A control unit and a power supply hang side by side under a bed that slopes at 45 degrees. Two equal pieces, one turned about, are to hold both without any holes in their cases.

Datum: the middle of the pair, and the underside of the bed's frame. Together the cases are 162 mm wide and 175 mm long up the slope. They press on the bed through 3 mm rubber feet, and with the feet unloaded their lower faces hang 46.6 mm below the datum. On each side runs a frame bar, with M6 threads 108 mm from the middle, 68 mm up and 68 mm down the slope.

Both cases weigh about 2 kg and must not slide downhill. Plugs and a fan take up most of their ends; only the outer 12 mm at the sides are free, up to 35 mm from the lower faces. 600 a year.

Each strap is a folded U, 30 mm wide, laser cut from 1.52 mm aluminium. 5052 takes the 2 mm bends and needs no finish here.

Inside it is 162.6 mm wide, 0.3 mm free on each side. It is 46 mm deep where the cases need 46.6, so tightening it squeezes the rubber feet by 0.6 mm and nothing rattles. Feet turned outward carry 6.6 mm holes, 216 mm apart, on the frame's threads.

Friction alone should not hold 2 kg on a slope. So each side has a tab, 20 mm high, folded in past the end of the cases with 0.3 mm of play. It covers only the outer corner and leaves the plugs free. With the second strap turned about, both ends are stopped. Each side also has a 13 x 16 mm window.

CAD program (CadQuery, mm):

```python
"""Strap. Two of them, turned about, shut the control unit and the power brick in against the bed.

x = y = 0 is the middle of the pair, with y up the slope; z = 0 is the bed's upper face, so the frame's underside lies at FRAME_Z = -30.16.
"""

import cadquery as cq

CLEAR = {2: 2.4, 3: 3.4, 4: 4.5, 5: 5.5, 6: 6.6}
PANEL_T = 4.76
FRAME_H = 25.4
FRAME_Z = -PANEL_T - FRAME_H
STRAP_SPAN = 216
SHEET_T, SHEET_R = 1.52, 2
BOX = (125, 175, 69)
BOX_FOOT = 3
BRICK_W, BRICK_GAP, STRAP_W, STRAP_Y, STRAP_PLAY, STRAP_TAB = 35, 2, 30, 68, 0.3, (20, 11)
STRAP_WINDOW, STRAP_WINDOW_Z = (13, 16), FRAME_Z - 19
BOX_Z = -PANEL_T - BOX_FOOT + 0.6 - BOX[2]      # the straps squeeze the rubber feet by a fifth
SIDES = (-1, 1)

STRAP_SCREWS = [(side * STRAP_SPAN / 2, STRAP_Y) for side in SIDES]


def bent(sheet, inside, outside):
    """The sheet with its bends rounded, given the middles of their inside and outside edges."""
    for points, radius in ((inside, SHEET_R), (outside, SHEET_R + SHEET_T)):
        for point in points:
            sheet = sheet.edges(cq.selectors.NearestToPointSelector(point)).fillet(radius)
    return sheet


half = SHEET_T / 2
x, foot, floor, edge = (BOX[0] + BRICK_GAP + BRICK_W) / 2 + STRAP_PLAY + half, FRAME_Z - half, BOX_Z - half, STRAP_Y + STRAP_W / 2
stop = BOX[1] / 2 + STRAP_PLAY + half
end = STRAP_SPAN / 2 + 10
middle = (foot + floor) / 2

strap = bent(
    cq.Workplane("XZ", origin=(0, edge, 0))
    .polyline([
        (0, floor - half), (x + half, floor - half), (x + half, foot - half), (end, foot - half),
        (end, foot + half), (x - half, foot + half), (x - half, floor + half), (0, floor + half),
    ])
    .close()
    .extrude(STRAP_W),
    inside=[(x - half, STRAP_Y, floor + half), (x + half, STRAP_Y, foot - half)],
    outside=[(x + half, STRAP_Y, floor - half), (x - half, STRAP_Y, foot + half)],
)

tab = bent(
    cq.Workplane("XY", origin=(0, 0, middle - STRAP_TAB[0] / 2))
    .polyline([
        (x - half, edge), (x + half, edge), (x + half, stop + half),
        (x - STRAP_TAB[1], stop + half), (x - STRAP_TAB[1], stop - half), (x - half, stop - half),
    ])
    .close()
    .extrude(STRAP_TAB[0]),
    inside=[(x - half, stop - half, middle)],
    outside=[(x + half, stop + half, middle)],
)

window = (
    cq.Workplane("XY", origin=(x, STRAP_Y, STRAP_WINDOW_Z))
    .box(2 * SHEET_T, *STRAP_WINDOW)
    .edges("|X")
    .fillet(1)
)

screws = (
    cq.Workplane("XY", origin=(0, 0, FRAME_Z - SHEET_T))
    .pushPoints(STRAP_SCREWS)
    .circle(CLEAR[6] / 2)
    .extrude(SHEET_T)
)

result = strap.union(tab).cut(window).mirror("YZ", union=True).cut(screws)
```
